- Holds a bump buffer over a rover's tyre and moves with the wheel.
- Datum: the buffer's upright axis, at the height of the tyre's top.
- Upright: its outer face is 90 mm inboard. It has a groove 2 mm deep, from 10.9 to 33.8 mm up, and two 6.6 mm holes at ±11 mm, 27.4 mm up, for screws from behind.
- Buffer cup: 28 mm in diameter, with a 31 mm rim whose underside is 33.7 mm up. The cup hangs down to 7 mm above the tyre. It must come out for a new buffer, yet not work loose.
- Load: 1.5 kN straight down on the buffer, from a drop off a kerb.
- At full bump the arm rises between two plates 49.8 mm apart, centred on the axis.
- Wet and dirty; 160 a year.

This is a short cantilever, and its root decides the shape. The load acts 92 mm from the groove's floor: 1.5 kN × 92 mm = 138 N m. A plain 12.7 mm plate would give the screws 6.4 mm of lever and pull each with 10.9 kN, more than an M6 is usually tightened to. A heel, 10 mm deep and 40 mm long under the root, raises the lever to 16.4 mm and cuts the pull to 4.2 kN. Plate and heel fill the groove, which carries the downward force.

Past the heel the plate is 37 mm wide. It sees 1.5 kN × 52 mm = 78 N m, or 78 MPa, which 6061-T6 bears well. The width leaves 6 mm to each of the plates beside it. The cup sits in a 28 mm bore with a 1.5 mm slit through a lug, closed by one M4 screw, so it grips without play and comes out easily. The fillets at the lug's root are only 2.5 mm, which leaves the screw's 7 mm head a flat seat with 0.3 mm to spare. A 5 mm fillet would reach 1.1 mm under the head and set it about 0.1 mm askew, which could let it work loose. The arm is milled from flat bar and anodised.

The part in CadQuery (millimetres):

```python
"""Buffer arm. Reaches from the upright over the tyre and clamps the buffer's cup.

The origin is on the buffer's axis at the plate's underside, 21 mm above the tyre's top; the upright lies toward -X.
"""

import cadquery as cq

THICK_PLATE = 12.7
CLEAR = {3: 3.4, 4: 4.5, 5: 5.5, 6: 6.6, 8: 9, 10: 11}  # ISO 273, medium
TAPPED = {5: 14, 6: 17, 8: 18}  # depth of blind threads
LEAD_IN = 0.5
PIVOT_X = 36
WISHBONE_L = 110
OUTER_X = PIVOT_X + WISHBONE_L
UPRIGHT_T = 22
UPRIGHT_X = OUTER_X + UPRIGHT_T / 2
GROOVE_DEPTH = 2
BUFFER_X = 247
BUFFER_ARM_W = 37
BUFFER_ARM_SCREW = 11
HEEL_L, HEEL_T = 40, 10  # a heel under the buffer arm gives its screws their lever
CUP_D = 28
LUG_L, LUG_W, LUG_SCREW, SLIT = 27, 16, 22, 1.5

root = UPRIGHT_X - GROOVE_DEPTH - BUFFER_X

beam = cq.Workplane("XY", origin=(root, 0, 0)).box(-root, BUFFER_ARM_W, THICK_PLATE, centered=(False, True, False))
lug = (
    cq.Workplane("XY")
    .box(2 * LUG_L, LUG_W, THICK_PLATE, centered=(True, True, False))
    .edges("|Z")
    .fillet(1)
)
heel = cq.Workplane("XY", origin=(root, 0, -HEEL_T)).box(HEEL_L, BUFFER_ARM_W, HEEL_T, centered=(False, True, False))

arm = (
    cq.Workplane("XY")
    .circle(BUFFER_ARM_W / 2)
    .extrude(THICK_PLATE)
    .union(beam)
    .union(lug)
    .edges("|Z")
    .edges(cq.selectors.BoxSelector((1, -BUFFER_ARM_W / 2, 0), (BUFFER_ARM_W / 2, BUFFER_ARM_W / 2, THICK_PLATE)))
    .fillet(2.5)  # clears the clamp screw's head
    .union(heel)
)

cup = cq.Workplane("XY").circle(CUP_D / 2).extrude(THICK_PLATE)
arm = (
    arm.cut(cup)
    .faces(">Z")
    .edges(cq.selectors.NearestToPointSelector((0, 0, THICK_PLATE)))
    .chamfer(LEAD_IN)
)

clamp = cq.Workplane("XZ", origin=(LUG_SCREW, 0, THICK_PLATE / 2))
arm = (
    arm.cut(clamp.circle(2).extrude(LUG_W, both=True))  # M4
    .cut(clamp.circle(CLEAR[4] / 2).extrude(LUG_W))
    .cut(clamp.box(CUP_D, 2 * THICK_PLATE, SLIT))
)

screws = (
    cq.Workplane("YZ", origin=(root, 0, THICK_PLATE / 2))
    .pushPoints([(BUFFER_ARM_SCREW, 0), (-BUFFER_ARM_SCREW, 0)])
    .circle(3)
    .extrude(TAPPED[6])
)

result = arm.cut(screws)
```
